Glass spheres lift a deep-sea seismometer, and each needs a two-part shell that guards it from knocks and hangs it under an aluminium plate; this is one half, used above and below alike. From the sphere's centre: the glass is 432 mm across, with a 50 mm band of tape 1 mm thick at the joint; the plate lies 232 mm up and has a 190 mm hole over the sphere and four 9 mm holes on a 234 mm circle; under the crown of the upper half, a ring 258 mm outside, 206 mm inside and 8 mm thick takes the plate's screws in M8 threads; a steadying ring of 342 mm bore has its upper edge 143 mm down; and the wall of the pressure case stands 292 mm to one side. Rubber rings, 80 mm outside, 56 mm inside and 4 mm thick, cushion the glass at top and bottom. In water the sphere pulls up with 250 N, and in a crane snatch it hangs with 400 N. The shell must flood and drain freely at 500 bar. Make 36 a year.

Thirty-six alike halves a year justify a forming plug but no mould, so the cover is vacuum formed from HDPE with a nominal wall of 4.2 mm, then trimmed on the router and drilled in a jig. HDPE takes knocks and doesn't rot in the sea.

The dome is 445.4 mm outside, which leaves 2.5 mm round the glass and 1.5 mm over the tape. Above it a neck tapers from 304 to 290 mm, about 6° of draft, to a flat crown that meets the plate. A dish 10.5 mm deep in the crown brings the wall down to the rubber ring, which it squeezes on the glass by up to 0.9 mm, at the ring's inner edge.

The flange is 494 mm across its flats, clear of the case, and five M8 bolts join the halves. Four 9 mm holes in the crown take the plate's screws in the upper half and let water through in the lower. Four more in the dish vent it, all but about a quarter litre of air under the upper crown; that air is open to the water below it, so it doesn't load the shell at depth. The squeezed rubber rings, though, each seal about 5 ml of air in their bore, where the dish has no hole, and at 500 bar the sea would press the dish hard onto the glass there. So the shell as drawn doesn't flood freely: it needs a fifth 9 mm hole, in the middle of the dish. The flange also has eight 11.1 mm holes.

CAD program (build123d, mm):

```python
"""Float cover."""

import math
from build123d import *

COVER_D, COVER_T, COVER_H, NECK_D, CROWN_D, DISH_D, DISH_FLOOR_D, DISH_Z = 445.4, 4.2, 232, 304, 290, 172, 148, 221.5
FLANGE_W, FLANGE_NARROW, FLANGE_CORNER, FLANGE_PITCH, FLANGE_OUTER_BOLT = 550, 494, 25, 495, 236
MOUNT_HOLE, MOUNT_PITCH, FLOOD_R, VENT_R, VENT_D = 11.1, 127, 117, 50, 9
CLEAR = {2.5: 2.9, 3: 3.4, 4: 4.5, 5: 5.5, 6: 6.6, 8: 9, 12: 13, 16: 17, 18: 20}
CUT = Mode.SUBTRACT


def around(radius, angles, z=0):
    """Places on a circle, each with its x axis pointing outward."""
    return [Rot(0, 0, angle) * Pos(radius, 0, z) for angle in angles]


QUARTERS, DIAGONALS = (0, 90, 180, 270), (45, 135, 225, 315)
FLANGE_BOLTS = around(FLANGE_PITCH / 2, DIAGONALS) + around(FLANGE_OUTER_BOLT, [0])
MOUNT_HOLES = [bolt * Pos(0, side * MOUNT_PITCH / 2) for bolt in FLANGE_BOLTS[:4] for side in (-1, 1)]


def cover_form(inset):
    """All that lies under a cover's outer face (inset 0) or its inner face (inset COVER_T)."""
    ball, brim, under = COVER_D / 2, FLANGE_W / 2 + 30, -20
    neck = (NECK_D / 2, math.sqrt(ball ** 2 - (NECK_D / 2) ** 2))
    root = (math.sqrt(ball ** 2 - COVER_T ** 2), COVER_T)
    corners = [(root, 4), (neck, 35), ((CROWN_D / 2, COVER_H), 16), ((DISH_D / 2, COVER_H), 10), ((DISH_FLOOR_D / 2, DISH_Z), 6)]
    with BuildPart() as form:
        with BuildSketch(Plane.XZ) as section:
            with BuildLine():
                Polyline(*[corner for corner, _ in corners[1:]], (under, DISH_Z), (under, under), (brim, under), (brim, COVER_T), root)
                RadiusArc(root, neck, -ball)
            make_face()
            for corner, radius in corners:
                fillet(section.vertices().sort_by_distance(corner)[0], radius)
            if inset:
                offset(amount=-inset)
            split(bisect_by=Plane.YZ)
        revolve(axis=Axis.Z)
    return form.part


def flange_outline():
    with BuildSketch() as outline:
        Rectangle(FLANGE_NARROW, FLANGE_NARROW)
        Rectangle(FLANGE_W, FLANGE_W, rotation=45, mode=Mode.INTERSECT)
        fillet(outline.vertices(), FLANGE_CORNER)
    return outline.sketch


with BuildPart() as cover:
    add(cover_form(0))
    add(cover_form(COVER_T), mode=CUT)
    extrude(flange_outline(), amount=2 * COVER_H, both=True, mode=Mode.INTERSECT)
    split(bisect_by=Plane.XY.offset(-1))
    with Locations(FLANGE_BOLTS + around(FLOOD_R, QUARTERS)):
        Hole(CLEAR[8] / 2)
    with Locations(MOUNT_HOLES):
        Hole(MOUNT_HOLE / 2)
    with Locations(around(VENT_R, DIAGONALS)):
        Hole(VENT_D / 2)

result = cover.part
```
